- Lies under the screw heads that clamp a strain wave gear's flexible cup to its output hub.
- Datum: gear axis, and the top of the cup's steel boss. The boss is 32 mm across with a 16 mm bore.
- Eight M5 cap screws on a 24 mm circle. Their heads are 8.5 mm across and 5 mm high.
- Friction under this clamping must pass up to 94 N m.
- Above, a motor shaft turns at up to 3,000 rpm. Its 20 mm end washer lies 8 mm over the boss. The 8.5 mm head of its centre screw comes down to 3 mm.
- Runs in grease.
- 240 a year.

The screws lie only 9.2 mm apart on their circle, and ordinary M5 washers are 10 mm across, so they would overlap. One ring for all eight solves that.

Each screw must pass 94 / (8 × 0.012) = 980 N by friction. At a coefficient of 0.15 that needs 6.5 kN of clamping, about 200 MPa under each head, so the ring is C45. It is flat, so a laser cuts it with all its holes, and tumbling removes the burrs.

The outside is 34 mm, because the heads reach 32.5 mm and would hang over the boss's edge. The 12 mm bore stays clear of the shaft's centre screw.

The thickness is 1.9 mm. With 5 mm heads on top, that leaves 1.1 mm below the turning end washer.

The part in FreeCAD (millimetres):

```python
"""Cup washer."""

from math import cos, radians, sin
import FreeCAD as App
import Part
from FreeCAD import Vector

CLEAR = {2: 2.4, 3: 3.4, 4: 4.5, 5: 5.5, 6: 6.6, 8: 9}
CUP_PCD = 24
CUP_BOLTS = 8
CUP_WASHER_T = 1.9
CUP_WASHER = (12, 34)


def circle(pcd, count):
    return [(pcd / 2 * cos(radians(360 * k / count)), pcd / 2 * sin(radians(360 * k / count))) for k in range(count)]


def sleeve(outside, bore, length):
    return Part.makeCylinder(outside / 2, length).cut(Part.makeCylinder(bore / 2, length))


CUP_HOLES = circle(CUP_PCD, CUP_BOLTS)

washer = sleeve(*CUP_WASHER[::-1], CUP_WASHER_T)
washer = washer.cut([Part.makeCylinder(CLEAR[5] / 2, CUP_WASHER_T, Vector(x, y, 0)) for x, y in CUP_HOLES])

result = washer
Part.show(result)
```
